- Closes the service opening of a robot's shoulder joint, over an actuator and its cables. It comes off for service.
- It lies on a gasket, 0.85 thick when squeezed, on the joint's flat rim.
- Rim outline, from the hinge axis: a circle of radius 82 and a tail 116 wide that ends at x = 108; R50 where they meet, R14 at the end. The rim is 7 wide. Just past the tail, from x = 109, the joint stands up to 14 above the rim.
- M4 threads in the rim at (-66, ±32), (-12, ±73), (47, ±57) and (98, ±38).
- Everything inside stays below the rim.
- The cables carry 200 V. The gasket insulates, so the cover is earthed through its screws.
- It may rise 40 above the rim; beyond that the arms get in each other's way.
- It meets dust, oil mist and knocks from parts and people.
- Made 400 times a year, without dies.

Knocks and a tight seal ask for a stiff shell, and 400 a year without dies points to sand casting in A356. The underside is faced flat for the gasket. The notches have upright sides that wouldn't draw from the sand, so they are milled, down to their seats. The rest is painted, but the seats stay bare, so that the screws earth the cover.

The wall is 4 thick, except round the notches. Arching it across the whole plan makes it far stiffer than a flat lid. The crown is 29 high over the hinge and slopes down toward the tail, inside the 40 allowed. The sides lean about 3.4° at the rim, which lets the pattern draw.

The outline stays 1 inside the joint's rim, so casting scatter doesn't leave an overhanging edge.

Each screw sits on a 4 thick seat in a notch 10 wide that opens to the outside. A straight driver reaches it, and no deep counterbore collects oil. Inside, a cast post surrounds every notch and keeps the shell closed there. The posts have a radius of 10 at the seats, which leaves 5 of metal behind each screw, and about 4 beside the notches at (47, ±57). With radii 2.5 smaller, only about 1.5 would be left there, and casting scatter of 1 would nearly open the shell.

CAD program (build123d, mm):

```python
"""Shoulder yoke cover.

z = 0 is its underside, 0.85 above the joint's rim. The z values in Link are the joint's own, with that rim at 74.
"""

import functools
import math
from dataclasses import dataclass
from build123d import *

RIM_PLAY = 0.12
BOND = 0.04
DOWEL_GRIP = 0.01


@dataclass(frozen=True)
class Thread:
    pitch: float
    clear: float
    bore: float  # counterbore
    head: float
    key: float


M = {2: Thread(0.4, 2.4, 4.4, 3.8, 1.5), 2.5: Thread(0.45, 2.9, 5, 4.5, 2), 3: Thread(0.5, 3.4, 6, 5.5, 2.5),
     4: Thread(0.7, 4.5, 8, 7, 3), 5: Thread(0.8, 5.5, 10, 8.5, 4), 6: Thread(1, 6.6, 11, 10, 5),
     8: Thread(1.25, 9, 15, 13, 6), 12: Thread(1.75, 13.5, 20, 18, 10)}
MOUNT_SCREW_L = {3: 30, 4: 35, 5: 40, 6: 50}
HUB_BACK = -10
SEAL_W = 4
STACK_FRONT = -11
END_TURNS = 4
CORD = 1.5
BRAKE_FLANGE = 4
CAP_H = 9
SHAFT_CONE = 20
RING_SLIP = 0.02
SEAL_FLANGE = 2
DISC_HUB = 4


@dataclass(frozen=True)
class Actuator:
    size: int
    d: float  # reducer and frame flange
    circle: float  # screws of the outer ring
    screw: float
    ring: float  # height of the outer ring
    face: float  # height of the output face
    out_d: float
    out_circle: float
    spline: float
    wave_w: float
    flange: float
    body: float
    shaft: float
    bore: float
    free: float  # bore of the guard tube
    bearing: float
    washer_t: float  # the wave washer's strip
    seal: float
    stator: float
    stack: float
    gap_d: float
    rotor_bore: float
    brake: float
    cap_screw: float
    socket_x: float  # in the two large sizes the plugs pass the actuator's seat
    motor_nm: float
    brake_nm: float
    grams: tuple  # of reducer, motor and brake

    @property
    def reach(self):
        """From the seat on one link to the output face on the next."""
        return self.flange + self.face

    @property
    def stack_back(self):
        return STACK_FRONT - self.stack

    @property
    def brake_front(self):
        return self.stack_back - END_TURNS - 1

    @property
    def brake_back(self):
        return self.brake_front - self.brake

    @property
    def frame_back(self):
        return self.brake_back + BRAKE_FLANGE

    @property
    def back(self):
        return self.brake_back - CAP_H

    @property
    def wave_front(self):
        return self.face - SEAL_FLANGE - 1

    @property
    def seal_floor(self):
        """Of the front seal's seat."""
        return self.face - SEAL_FLANGE + SEAL_W

    @property
    def boss_d(self):
        return self.seal + 4

    @property
    def wave_back(self):
        return self.wave_front - self.wave_w

    @property
    def spigot_d(self):
        return self.circle - self.screw - 11

    @property
    def groove_d(self):
        return self.spigot_d + 4 + CORD

    @property
    def plug_circle(self):
        return self.shaft + 8

    @property
    def cap_circle(self):
        return (self.body + self.stator) / 2

    @property
    def rim_r(self):
        """The middle of the rear cap's rim."""
        return (self.cap_circle - 0.5) / 2

    @property
    def pilot_d(self):
        return self.body - RIM_PLAY

    @property
    def hub_seat(self):
        """The shaft's diameter under the wave plug and the front seal."""
        return self.shaft - BOND

    @property
    def tail(self):
        """Bore of the hubs behind the bearings."""
        return self.bore + 4

    @property
    def dowel_hole(self):
        """In the link or flange on its output."""
        return self.screw - DOWEL_GRIP

    @property
    def mount_thread(self):
        return MOUNT_SCREW_L[self.screw] - self.ring - self.flange + 2

    @property
    def lead_r(self):
        """Where the leads run behind the brake."""
        return self.stator / 2 - 5

    def cone_z(self, r):
        """Where the shaft's cone has that radius."""
        return HUB_BACK + (r - (self.shaft - RING_SLIP) / 2) / math.tan(math.radians(SHAFT_CONE))

    @property
    def board_r(self):
        return self.tail / 2 + DISC_HUB + 0.5


A32 = Actuator(size=32, d=142, circle=132, screw=5, ring=23, face=36, out_d=110, out_circle=99, spline=83, wave_w=12,
               flange=8, body=114, shaft=40, bore=34, free=30, bearing=52, washer_t=0.35, seal=47, stator=100, stack=18, gap_d=74,
               rotor_bore=62, brake=16, cap_screw=3, socket_x=32, motor_nm=2.8, brake_nm=5, grams=(2700, 830, 800))


@dataclass(frozen=True, kw_only=True)
class Link:
    name: str
    bend: Actuator
    roll: Actuator
    r: float  # barrel
    tail: float  # where the cover ends
    half: float  # half the width of the tail
    neck: float  # radius between barrel and tail
    corner: float
    joint: float  # z of the face toward the other barrel
    under: float  # how far the tail's underside rises from it
    rim: float  # z of the cover's seat
    wall: float
    screw: float
    screws: tuple  # the cover's, on one side
    crown: tuple  # the cover's middle line: x, height
    tube: float  # radius round the roll axis
    end: float  # x of the face at the roll joint
    screw_boss: float = 1.3  # a cover screw's boss has this radius more than the screw's diameter
    slope: float = 0  # how far the tail runs out along the tube
    ramp: tuple = ()  # x, height and fall in degrees of a flat on the cover's tail
    edges: tuple = ()  # x, z and radius of the cored edges that the harness bends round


@dataclass(frozen=True, kw_only=True)
class Yoke(Link):
    """Turned by a roll actuator; its barrel holds the bend actuator."""
    face: float  # x of the ring's face with the screws
    bevel: tuple  # of that face's edge: along, across
    heads: float  # x of the seats of those screws
    plate: float  # x of the face that lies on the output flange
    flange_t: float
    flange_d: float
    circle: float
    bolt: float
    outer: tuple  # angles of the screws that show, from the underside
    inner: tuple  # z, y where the screws inside the neck enter the flange
    free: float  # radius that is milled free for the other barrel
    way: float  # cable hole in the ring's plate
    boss: tuple  # rows: x, half width, z0, z1
    well: tuple  # the room in it: radius, x

    @property
    def bed(self):
        """z of the floor round the bend actuator."""
        return self.joint + max(SEAT_RING, self.under + self.wall + 3)


SHOULDER_YOKE = Yoke(
    name="Shoulder yoke", bend=A32, roll=A32, r=82, tail=108, half=58, neck=50, corner=14, joint=-10, under=5, rim=74,
    wall=7, screw=4, screws=((-66, 32), (-12, 73), (47, 57), (98, 38)),
    crown=((0, 29), (55, 25), (108, 15)),
    tube=88, end=156, face=96, bevel=(9, 20), heads=113, plate=122, flange_t=12, flange_d=146, circle=130, bolt=6,
    outer=(10, 30), inner=((38, 9), (30, 26)), free=92, way=62,
    boss=((112, 85, -60, 85), (97, 76, -26, 81), (82, 66, -12, 76), (67, 53, -4, 68)),
    well=((42, 102), (46, 111.5)), edges=((102, 5, 12),))
SEAT_RING = 13  # length of an actuator's seat
COVER_WALL, COVER_INSET, COVER_SEAT = 4, 1, 4
NOTCH_W, NOTCH_L = {3: 8, 4: 10}, 18  # a cover's screws sit in notches that are open to its rim
COVER_LEAN = 0.06  # draft at the rim
COVER_FULL, COVER_END, COVER_ARCHES = 2.7, 26, 24  # how square an arch is, and the length over which the tail rounds off
LOW, HIGH = (Align.CENTER, Align.CENTER, Align.MIN), (Align.CENTER, Align.CENTER, Align.MAX)


def both_sides(spots):
    return [(x, side * y) for x, y in spots for side in (-1, 1)]


def top(z):
    return Plane.XY.offset(z)


def drilled(face, spots, d, deep, above=0):
    """Holes that go into a face; they also clear what stands above it."""
    with Locations(face.offset(above)), Locations(*spots):
        Cylinder(d / 2, deep + above, align=HIGH, mode=Mode.SUBTRACT)


def plan(link, inset=0, longer=0):
    """The keyhole outline of a barrel and its tail."""
    r, half, end = link.r - inset, link.half - inset, link.tail - inset + longer
    with BuildSketch() as outline:
        with BuildLine():
            Polyline((end - 2, -half), (0, -half), (0, half), (end - 2, half))
            ThreePointArc((end - 2, half), (end, 0), (end - 2, -half))
        make_face()
        Circle(r)
        fillet(outline.vertices().group_by(Axis.X)[-1], max(link.corner - inset, 3))
        fillet([v for v in outline.vertices() if abs(math.hypot(v.X, v.Y) - r) < 0.01 and v.X > 0], link.neck + inset)
    return outline.sketch


def dome(link, wall, below):
    """Arches across the link's plan, as high as its crown line; with a wall, the room under them."""
    rim, start, end = plan(link, COVER_INSET + wall).face(), COVER_INSET + wall - link.r, link.tail - COVER_INSET - wall
    side = Wire([e for e in rim.split(Plane.XZ, Keep.BOTTOM).edges() if e.center().Y > 1 and e.center().X < end - 2])
    heights = Edge.make_spline([(x, z - wall) for x, z in link.crown], [(1, 0), (1, -0.1)])
    arches, power = [], 2 / COVER_FULL
    for spot in sorted(side.positions([(i + 0.35) / (COVER_ARCHES - 0.3) for i in range(COVER_ARCHES)]), key=lambda p: p.X):
        high = heights.intersect(Axis((max(spot.X, 0.1), 0, 0), (0, 1, 0))).vertex().Y
        out = spot.X / start if spot.X < 0 else max(1 - (end - spot.X) / (COVER_END - wall), 0)
        high *= (1 - out ** COVER_FULL) ** (1 / COVER_FULL)
        half = [(spot.Y * math.cos(t) ** power, high * math.sin(t) ** power) for t in map(math.radians, (14, 34, 56, 77))]
        half = [(spot.Y + COVER_LEAN * below, -below), *half]
        points = [Vector(spot.X * (1 - COVER_LEAN * z / end), y, z) for y, z in (*half, (0, high), *((-y, z) for y, z in reversed(half)))]
        arch = Edge.make_spline(points, parameters=list(range(len(points))))
        arches.append(Face(Wire([arch, Edge.make_line(points[-1], points[0])])))
    return arches


def ramp(link, wall):
    if link.ramp:
        x, z, fall = link.ramp
        split(bisect_by=Plane(Pos(x, 0, z) * Rot(0, fall, 0)).offset(-wall), keep=Keep.BOTTOM)


def notch_mouths(link):
    """For each of a cover's screws, the end of its notch outside the rim."""
    rim = plan(link, COVER_INSET).wire()
    return both_sides([tuple(spot + (rim.closest_points(spot)[0] - spot).normalized() * NOTCH_L)[:2] for spot in map(Vector, link.screws)])


@functools.cache
def cover_skin(link):
    arches = dome(link, 0, 3)
    with BuildPart() as skin:
        loft(arches)
        ramp(link, 0)
    return skin.part


@functools.cache
def cover_room(link):
    arches = dome(link, COVER_WALL, 4)
    with BuildPart() as room:
        loft(arches)
        ramp(link, COVER_WALL)
        with Locations(top(-6)), Locations(*both_sides(link.screws)):
            Cone(NOTCH_W[link.screw] / 2 + 4.5, NOTCH_W[link.screw] / 2 + 6.5, 40, align=LOW, mode=Mode.SUBTRACT)  # posts, 5 thick at the seats
    return room.part


link = SHOULDER_YOKE

with BuildPart() as cover:
    add(cover_skin(link))
    add(cover_room(link), mode=Mode.SUBTRACT)
    split(bisect_by=Plane.XY)
    with BuildSketch(top(COVER_SEAT)):
        for spot, mouth in zip(both_sides(link.screws), notch_mouths(link)):
            SlotCenterPoint((Vector(spot) + mouth) / 2, spot, NOTCH_W[link.screw])
    extrude(amount=30, mode=Mode.SUBTRACT)
    drilled(top(COVER_SEAT), both_sides(link.screws), M[link.screw].clear, COVER_SEAT)

result = cover.part
```
